We need the upright wall round the front of a field robot's body, five a year. Datum: the pivot shafts' axis at the machine's middle; x across, y rearward, z up.

The aluminium floor pan ends in an upright lip, z -110 to -85. Its outer face runs at x ±517.7 and y -337.7, with 45° corners between (±379, -337.7) and (±517.7, -199). The wall must join it watertight, and meet the rear wall at y 150.

A 40 mm shaft passes each side on the axis. Its rubber seal runs on the wall's outer face at x ±520, on a 48 mm circle.

The removable deck slopes in at 45°. Its underside is at z 102.8 above the wall's outer face, and must rest on a foam strip 15 mm wide, squeezed to 5. A shelf with 1.1 kg of switchgear hangs on the front inside. Expect rain and mud.

The wall has to follow five sides of the pan, seal against the deck and give the shaft seals a flat face. At five a year I cut it by laser from 5052 sheet and fold it, since it must weld to an aluminium pan.

A thickness of 2.28 mm puts the outer face at x ±520 when the sheet lies on the lip. One strip makes all five walls with four upright bends, so the only upright seams are those at y 150. The lower edge at z -100 laps the lip by 15 mm.

The top is folded in at 45°, parallel to the deck. The fold lies at z 95.7, which leaves 5 mm square to the slope for the squeezed foam. The ledge is 22 mm wide, for a 15 mm strip set 6 mm up. Its flaps are mitred at the corners. Once folded they stand 4.4 mm apart there, and each gap runs down to z 92.7, below the foam, where rain would get in. So I have all four gaps TIG-welded shut and ground flush before the coat and the foam go on. They are nearly twice as wide as the sheet is thick, so the weld is laid with filler over a copper backing. The program shows the strip as folded, before these welds.

The shaft holes are 45 mm: 2.5 mm clear all round, and still inside the seal's 48 mm circle. Powder coat protects it with the welded body.

CAD program (CadQuery, mm):

```python
"""Front belt. Its lower edge lies in z = 0, 100 below the pivot shafts' axis; BELT_LO, BELT_HI, DECK_Z and PIVOT_Z count from the ground."""

import math
import cadquery as cq

DIAGONAL = math.sqrt(0.5)
EIGHTH = math.tan(math.pi / 8)
SKIN, SKIN_R = 2.28, 2.5  # sheet thickness and inside bend radius
TAPE_GAP = 5
SEAM = 1.2  # half the set-back of each ledge flap at a corner; the gap is drawn open as folded, and is welded shut
HALF_W, HALF_L, CORNER = 520, 340, 140  # the eight-sided belt
BELT_LO = 380
LEDGE = 22
BELT_SEAM = 150  # front and rear wall meet at this y
SLOPE = 95
DECK_Z = 685
PAN_INSET = {1: SKIN, -1: 4}  # belly and deck
BELT_HI = DECK_Z - SLOPE - PAN_INSET[-1] - (TAPE_GAP + SKIN) / DIAGONAL
PIVOT_Z = 480
SHAFT_D = 40

BEND_R = SKIN_R + SKIN  # outside bend radius
SETBACK = BEND_R * EIGHTH  # from a sharp corner to the start of its 45 degree bend
NOTCH = 3  # the upright bends stop this far below the ledge


def ledge(a, b, height, first, last):
    """The top of the wall from a to b with its length of the ledge; first and last tell whether the belt turns at that end."""
    a, b = cq.Vector(*a, height), cq.Vector(*b, height)
    length, way = (b - a).Length, (b - a).normalized()
    inward = cq.Vector(-way.y, way.x, 0)
    section = cq.Plane(origin=a, xDir=inward, normal=way)

    def on_bend(r, angle):
        angle = math.radians(angle)
        return BEND_R - r * math.cos(angle), r * math.sin(angle) - SETBACK

    rim = (
        cq.Workplane(section)
        .workplane(offset=SETBACK * first)
        .moveTo(SKIN / 2, -(NOTCH + SETBACK) / 2)
        .rect(SKIN, NOTCH - SETBACK)
        .extrude(length - SETBACK * (first + last))
    )
    bend = (
        cq.Workplane(section)
        .workplane(offset=2 * SEAM * first)
        .moveTo(*on_bend(BEND_R, 0))
        .threePointArc(on_bend(BEND_R, 22.5), on_bend(BEND_R, 45))
        .lineTo(*on_bend(SKIN_R, 45))
        .threePointArc(on_bend(SKIN_R, 22.5), on_bend(SKIN_R, 0))
        .close()
        .extrude(length - 2 * SEAM * (first + last))
    )

    def mitre(up):
        return 2 * SEAM + up * DIAGONAL * EIGHTH

    flap = (
        cq.Workplane(cq.Plane(origin=a, xDir=way, normal=cq.Vector(0, 0, 1) - inward))
        .polyline([
            (mitre(SETBACK) * first, SETBACK),
            (length - mitre(SETBACK) * last, SETBACK),
            (length - mitre(LEDGE) * last, LEDGE),
            (mitre(LEDGE) * first, LEDGE),
        ])
        .close()
        .extrude(-SKIN)
    )
    return rim.union(bend).union(flap)


height = BELT_HI - BELT_LO
right = [(HALF_W - CORNER, -HALF_L), (HALF_W, CORNER - HALF_L), (HALF_W, BELT_SEAM)]
plan = [(-x, y) for x, y in reversed(right)] + right

# upright walls
belt = (
    cq.Workplane("XY")
    .polyline(plan)
    .close()
    .extrude(height - NOTCH)
    .edges("|Z and (not >Y)")
    .fillet(BEND_R)
    .faces(">Y or >Z or <Z")
    .shell(-SKIN)
)

# the ledge, mitred where the belt turns inward
for k, (a, b) in enumerate(zip(plan, plan[1:])):
    belt = belt.union(ledge(a, b, height, k > 0, k < len(plan) - 2))

# pivot shaft holes
belt = belt.cut(
    cq.Workplane("YZ")
    .center(0, PIVOT_Z - BELT_LO)
    .circle((SHAFT_D + 5) / 2)
    .extrude(HALF_W + 1, both=True)
)

result = belt
```
